- Structural floor of a round indoor robot, 600 a year. Datum: centre, y rearward; underside 31 mm above the floor.
- Surrounding shell: its flat floor ends at radius 270.7.
- Wheels: 150 diameter, x ±180 to ±220, axle at y 0. They slide 17 outward, then drop out.
- Castors sweep radius 55 about y ±190. Front bridge: M6 at x ±89, y −170 and −210.
- Rocker pivot blocks: M8 at x ±145.8, y 48 and 92; 6 mm dowels at y 61 and 79.
- Posts: M8 at x ±190, y ±120.
- Battery, 290 × 74 at y −86, enters from below. Its strap: M5 at x ±161. Its hatch: M5 at x ±152, y −58 and −114.
- Central camera needs an 80 mm view; bracket M4 at x ±59, y ±22.
- Shells: eight M4 on radius 258 from 22.5°; twelve on radius 262 at 10°, 45° and 80° per quarter.
- Load: 770 N at the pivots, 430 N at the front castor.

The brief is mostly openings and hole positions in one plane, so a flat plate does it: S235, 8 mm thick, laser cut, then drilled, reamed and tapped in a jig. At 8 mm the plate holds eight turns of M6 thread and ten of M5, so no nuts are needed underneath.

The disc has a radius of 269 mm, so it lies on the shell's flat floor, 1.7 mm short of its rounded corner. Each wheel slot is 64 × 156 mm, from x 177 to 241. A wheel that has moved 17 mm outward reaches 237 and still drops through, with 3 mm at each end.

The castor wells are 116 mm across, 3 mm clear of the sweep. The battery opening is 291 × 75 mm. Between it and the camera hole, and between it and the front well, 8.5 mm of steel remains; these are the narrowest webs between openings. The dowel holes are 5.98 mm, so the pins press in and fix the pivots' position. Post and pivot bolts pass through 9 mm holes.

The part in FreeCAD (millimetres):

```python
"""Chassis."""

import math
import FreeCAD as App
import Part
from FreeCAD import Vector

CLEAR = {3: 3.4, 4: 4.5, 5: 5.5, 6: 6.6, 8: 9}  # clearance holes, ISO 273
TIGHT = 0.02
RIM_SCREW_R = 258
RING_SCREWS = 8
SKIRT_POST_R, SKIRT_POST_ANGLES = 262, (10, 45, 80)  # in each quarter
CHASSIS_R = 269
CHASSIS_T = 8
POST_X = 190
POST_Y = 120
WHEEL_W = 40
TRACK = 400
WHEEL_X = (TRACK - WHEEL_W) / 2
WHEEL_SLOT, WHEEL_GAP = (64, 156, 8), 3  # a wheel slides off its axle and drops out through the slot
CASTOR_Y = 190
CASTOR_WELL = 116
BRIDGE_BOLTS = (178, 40)
PIVOT_Y = 70
PIVOT_PLAY = 0.2
ARM_X = 159
BUSH_FLANGE_T = 3
PIVOT_X = ARM_X - PIVOT_PLAY - BUSH_FLANGE_T
PIVOT_T = 20
PIVOT_BOLTS, PIVOT_DOWELS, DOWEL = (-22, 22), (-9, 9), (6, 14)
BATTERY = (290, 74, 105)
BATTERY_Y = -86
HATCH_SCREWS = (304, 56)
STRAP_SCREW_X = 161
CAMERA_HOLE = 80
CAMERA_BRIDGE_SCREWS = (118, 44)
SIDES = (1, -1)


def grid(dx, dy, middle=(0, 0)):
    """The corners of a rectangle; two points if one side is 0."""
    return sorted({(middle[0] + i * dx / 2, middle[1] + j * dy / 2) for i in SIDES for j in SIDES})


def polar(r, angles):
    return [(r * math.cos(math.radians(a)), r * math.sin(math.radians(a))) for a in angles]


def around(r, count, start=0.0):
    return polar(r, [start + 360 * k / count for k in range(count)])


def cylinder(r, x, y):
    return Part.makeCylinder(r, CHASSIS_T, Vector(x, y, 0))


def rounded_box(dx, dy, r, x, y):
    """A box centred on (x, y) with rounded upright edges."""
    box = Part.makeBox(dx, dy, CHASSIS_T, Vector(x - dx / 2, y - dy / 2, 0))
    return box.makeFillet(r, [e for e in box.Edges if e.BoundBox.ZLength > CHASSIS_T / 2])


RIM_HOLES = around(RIM_SCREW_R, RING_SCREWS, 180 / RING_SCREWS)
SKIRT_ANGLES = [quarter + a for quarter in range(0, 360, 90) for a in SKIRT_POST_ANGLES]
SKIRT_HOLES = polar(SKIRT_POST_R, SKIRT_ANGLES)
POST_HOLES = grid(2 * POST_X, 2 * POST_Y)
PIVOT_HOLES = [(s * (PIVOT_X - PIVOT_T / 2), PIVOT_Y + y) for s in SIDES for y in PIVOT_BOLTS]
DOWEL_HOLES = [(s * (PIVOT_X - PIVOT_T / 2), PIVOT_Y + y) for s in SIDES for y in PIVOT_DOWELS]
BRIDGE_HOLES = grid(*BRIDGE_BOLTS, (0, -CASTOR_Y))
STRAP_HOLES = grid(2 * STRAP_SCREW_X, 0, (0, BATTERY_Y))
HATCH_HOLES = grid(*HATCH_SCREWS, (0, BATTERY_Y))

chassis = cylinder(CHASSIS_R, 0, 0)
cuts = [cylinder(CAMERA_HOLE / 2, 0, 0)]
for s in SIDES:
    cuts.append(cylinder(CASTOR_WELL / 2, 0, s * CASTOR_Y))
    cuts.append(rounded_box(*WHEEL_SLOT, s * (WHEEL_X - WHEEL_GAP + WHEEL_SLOT[0] / 2), 0))
cuts.append(rounded_box(BATTERY[0] + 1, BATTERY[1] + 1, 3, 0, BATTERY_Y))
for d, holes in ((CLEAR[8], POST_HOLES + PIVOT_HOLES), (DOWEL[0] - TIGHT, DOWEL_HOLES), (6, BRIDGE_HOLES), (5, STRAP_HOLES + HATCH_HOLES),
                 (4, RIM_HOLES + SKIRT_HOLES + grid(*CAMERA_BRIDGE_SCREWS))):
    cuts += [cylinder(d / 2, x, y) for x, y in holes]

result = chassis.cut(cuts)
Part.show(result)
```
